Design the floor for the rear electrics: 3 kg of boxes over the chassis well, with jolts of 3 g. Datum: the robot's centre, x left, y rearward.

The well is 480 wide, ends at y 410 and stays open toward the mast. Its ledge has M5 nuts at x ±266, y 131 and 399; tray walls stand at x ±283 and y 475. The free edge lies near y 110, where screw heads come up to 14 below the ledge.

M4 screws from above, x / y:
- radio -233, -175 / 190
- terminals -159, 31 / 182
- contactor 48, 106 / 190
- lift driver 124, 228 / 195
- fuse ±27 / 298
- junction ±49 / 380
- wheel driver -229, -65 / 295, 375
- computer 65, 229 / 295, 395

Cable grommets: 30 mm holes at y 247, x -147, -50, 0, 50. 100 a year.

Three sides of this plate lie on the ledge; the fourth spans 480 mm of open well. That free edge is what needs stiffness, so I fold it down by 12 mm. The fold is 468 long, which drops between the well's sides with 6 to spare at each end, and it stays 2 above the screw heads below.

With the fold, 2 mm of 5052 sheet carries the boxes. It is laser cut with all its holes and bent once. The sheet is 552 wide, so it overlaps the ledge by 36 a side and still clears the tray's walls by 7.

2 mm is too thin for M4 threads that get undone in service. The 20 box holes are therefore 5.4 mm, for clinch nuts pressed in from below, and every box comes off from above. The four fixing holes are 5.5.

The part in build123d (millimetres):

```python
"""Rear lid. The origin is the middle of the 552 x 330 sheet, 281 behind the robot's centre; z = 0 is its underside, which lies on the ledge."""

import math
from build123d import *

CLEAR = {3: 3.4, 4: 4.5, 5: 5.5, 6: 6.6, 8: 9.0}
CLINCH = {3: (4.2, 6.3, 1.5), 4: (5.4, 7.9, 2.0), 5: (6.4, 8.7, 2.0), 6: (8.7, 11.0, 4.0)}  # shank, body, height
WELL_X = 240
LID_W, LID_L, LID_T, LID_FLANGE, LID_Y = 552, 330, 2, 12, (-257, 281)
LEDGE_X, LID_SCREW_Y = 266, (-395, -119, 131, 399)
GROMMET_D = 30
BOARD_EDGE = 5
UNIT_FLANGE = 14
SOCKET_OUT = 6
UNITS = {  # length, width, height, sockets
    "24 V": (60, 74, 32, 2), "12 V": (60, 74, 32, 2), "air": (110, 80, 70, 4), "hub": (90, 60, 28, 6),
    "front driver": (150, 100, 45, 8), "rear driver": (150, 100, 45, 8), "lift driver": (90, 70, 34, 7),
    "relay": (70, 46, 110, 24), "imu": (40, 40, 20, 1), "computer": (150, 120, 60, 5), "radio": (44, 60, 24, 2),
    "terminals": (176, 44, 40, 16), "contactor": (44, 60, 58, 4), "fuse": (40, 26, 26, 2), "junction": (84, 40, 84, 10)}
ROWS = {  # the y of their socket faces, and the x of each; the cables run in a lane before each row
    -350: {"24 V": -190, "air": -50, "12 V": 72, "hub": 180},
    -205: {"front driver": -147, "relay": -8, "imu": 76},
    160: {"radio": -204, "terminals": -64, "contactor": 77, "lift driver": 176},
    285: {"rear driver": -147, "fuse": 0, "computer": 147},
    360: {"junction": 0}}
LANE = 32
UNIT_AT = {name: (x, y + UNITS[name][1] / 2) for y, row in ROWS.items() for name, x in row.items()}
BASE_BOARD, BASE_BOARD_AT = (120, 90), (172, -160)


def corners(x, y, about=(0, 0)):
    return [(about[0] + i * x, about[1] + j * y) for i in (-1, 1) for j in (-1, 1)]


def outline(points):
    """A sketch through (x, y) or (x, y, corner radius)."""
    with BuildSketch() as sketch:
        Polygon(*[p[:2] for p in points], align=None)
        for x, y, radius in (p for p in points if len(p) > 2):
            fillet(sketch.vertices().sort_by_distance((x, y, 0))[0], radius)
    return sketch.sketch


def rectangle(x0, x1, y0, y1, radius=None):
    return outline([(x, y, radius) if radius else (x, y) for x, y in ((x0, y0), (x1, y0), (x1, y1), (x0, y1))])


def centred(width, height, radius=None):
    return rectangle(-width / 2, width / 2, -height / 2, height / 2, radius)


def beside(points, distance):
    """The polyline moved to its left."""
    path = [Vector(*p) for p in points]
    lefts = [Vector(0, 0, 1).cross(b - a).normalized() for a, b in zip(path, path[1:])]
    moved = [p + (m + n) * (distance / (1 + m.dot(n))) for p, m, n in zip(path, [lefts[0], *lefts], [*lefts, lefts[-1]])]
    return [(p.X, p.Y) for p in moved]


def bent(points, thickness, radius):
    """The section of a bent sheet that lies to the left of the polyline."""
    near, far = list(points), beside(points, thickness)
    for i in range(1, len(points) - 1):
        a, b, c = (Vector(*p) for p in points[i - 1:i + 2])
        left = (b - a).cross(c - b).Z > 0
        near[i], far[i] = (*near[i], radius + thickness * left), (*far[i], radius + thickness * (not left))
    return outline(near + far[::-1])


def top(z):
    return Plane.XY.offset(z)


def side(x):
    """Sketched in y and z; looks toward +x."""
    return Plane.YZ.offset(x)


def drill(plane, spots, d, depth, mode=Mode.SUBTRACT):
    with Locations(*[plane.location * Pos(*spot) for spot in spots]):
        Cylinder(d / 2, depth, align=(Align.CENTER, Align.CENTER, Align.MAX), mode=mode)


LID_SCREWS = [(x, y) for y in LID_SCREW_Y for x in (-LEDGE_X, LEDGE_X)]


def feet(size, about=(0, 0)):
    """Where the flanges of a bought box are screwed down: four screws for a large one, two for a small one."""
    x = (size[0] + UNIT_FLANGE) / 2
    return corners(x, size[1] / 2 - 10, about) if size[1] >= 80 else [(about[0] + s * x, about[1]) for s in (-1, 1)]


def board_holes(size, about=(0, 0)):
    return corners(size[0] / 2 - BOARD_EDGE, size[1] / 2 - BOARD_EDGE, about)


def lane_before(name):
    return UNIT_AT[name][0], UNIT_AT[name][1] - UNITS[name][1] / 2 - SOCKET_OUT - LANE


UNIT_SCREWS = [spot for name, place in UNIT_AT.items() for spot in feet(UNITS[name], place)]
GROMMETS = [(x + aside, y) for name, aside in (("air", -34), ("air", 30), ("front driver", 0), ("rear driver", 0), ("fuse", 0), ("fuse", -50), ("fuse", 50))
            for x, y in [lane_before(name)]]
middle = LID_Y[1]

mine = lambda spots: [(x, y - middle) for x, y in spots if abs(y - middle) < LID_L / 2]
inward, width = math.copysign(1, -middle), WELL_X - 6
fold = [(inward * LID_L / 2, 0), (inward * (LID_L / 2 + 4), 0), (inward * (LID_L / 2 + 4), -LID_FLANGE)]
with BuildPart() as part:
    extrude(centred(LID_W, LID_L, 8), LID_T)
    extrude(side(0) * bent(fold[::int(inward)], LID_T, LID_T), width, both=True)
    for spots, d in ((LID_SCREWS, CLEAR[5]), (GROMMETS, GROMMET_D), (UNIT_SCREWS, CLINCH[4][0]), (board_holes(BASE_BOARD, BASE_BOARD_AT), CLINCH[3][0])):
        if mine(spots):
            drill(top(LID_T), mine(spots), d, LID_T)

result = part.part
```
